This is the right armrest of a welded aluminium sun lounger. It joins the rear leg to the front leg, and the recline button hangs beneath it.

- Both legs are 40 x 40 x 2 tube in 6063. The rear leg leans forward 15 degrees; the front leg is vertical.
- The arm's axis meets the rear leg's axis 500 mm above the ground (the datum) and the front leg's axis 693 mm further forward. It rises 1.5 degrees toward the front.
- Three M4 screws enter from below, at these distances along the axis from the datum: 385 mm on the centreline, 458 mm and 12.5 mm outboard, 580 mm and 10.5 mm outboard. The first two hold the button's housing, the third a cable clip.
- The inside can't be reached once the legs are on.
- A person getting up presses down with 600 N at mid-length.
- Outdoor use; 2,000 a year.

The legs are 40 x 40 x 2 tube in 6063, so the arm uses the same stock. The faces then run flush round both corners, and one extrusion serves all three pieces.

Each corner is mitred at half its turn, so that the two cut faces match: 36.75 degrees at the leaning rear leg and 45.75 degrees at the front one. The piece is sawn, drilled in a jig, TIG-welded and powder coated.

The load gives 600 x 693 / 4 / 3,668 = 28 MPa at mid-length, which is low for 6063-T6 away from the welds.

A 2 mm wall is too thin to tap for M4, and no nut can be held inside. The underside therefore has three 6 mm holes for blind rivet nuts. They go through the lower wall only and leave the top, where the forearm lies, unbroken.

CAD program (OpenSCAD, mm):

```openscad
// Button arm. The origin is the datum; z runs forward along the arm's axis, y points to the underside and x outboard.

$fn = 96;

POST_W = 40;
POST_H = 40;
POST_WALL = 2;
INNER_R = 0.5;
REAR_Y = 19;
REAR_LEAN = 15;
FRONT_Y = 845;
ARM_Z = 500;
ARM_RISE = 1.5;
PLUG_HEAD = 5;
PLUG_R = 2;
BUTTON_AT = 405;
CASE_SCREWS = [[0, -20], [-12.5, 53]];
RIVET_HOLE = 6;
ARM_CLIP = 175;
CLIP_REACH = 10.5;
REAR_FOOT_Z = (POST_H / 2 - PLUG_R) * sin(REAR_LEAN) + PLUG_R * (1 - cos(REAR_LEAN));
REAR_L = (ARM_Z - REAR_FOOT_Z) / cos(REAR_LEAN) - PLUG_HEAD;
ARM_Y = REAR_Y + (PLUG_HEAD + REAR_L) * sin(REAR_LEAN);
ARM_L = (FRONT_Y - ARM_Y) / cos(ARM_RISE);
REAR_MITRE = (90 - REAR_LEAN - ARM_RISE) / 2;
FRONT_MITRE = (90 + ARM_RISE) / 2;
ARM_RIVETS = concat(CASE_SCREWS, [[-CLIP_REACH, ARM_CLIP]]);
eps = 0.01;

module rounded_rect(w, h, corner) {
    offset(r = corner)
        square([w - 2 * corner, h - 2 * corner], center = true);
}

module tube() {
    translate([0, 0, -POST_W])
        linear_extrude(height = ARM_L + 2 * POST_W)
            difference() {
                rounded_rect(POST_W, POST_H, POST_WALL + INNER_R);
                rounded_rect(POST_W - 2 * POST_WALL, POST_H - 2 * POST_WALL, INNER_R);
            }
}

// side view of the arm between its two mitres
module mitred() {
    rotate([90, 0, 90])
        linear_extrude(height = 2 * POST_W, center = true)
            polygon([
                [-POST_H, -POST_H * tan(REAR_MITRE)],
                [POST_H, POST_H * tan(REAR_MITRE)],
                [POST_H, ARM_L - POST_H * tan(FRONT_MITRE)],
                [-POST_H, ARM_L + POST_H * tan(FRONT_MITRE)]
            ]);
}

module rivet_holes() {
    for (p = ARM_RIVETS)
        translate([-p[0], POST_H / 2 + eps, BUTTON_AT + p[1]])
            rotate([90, 0, 0])
                cylinder(d = RIVET_HOLE, h = POST_WALL + 2 + eps);
}

difference() {
    intersection() {
        tube();
        mitred();
    }
    rivet_holes();
}
```
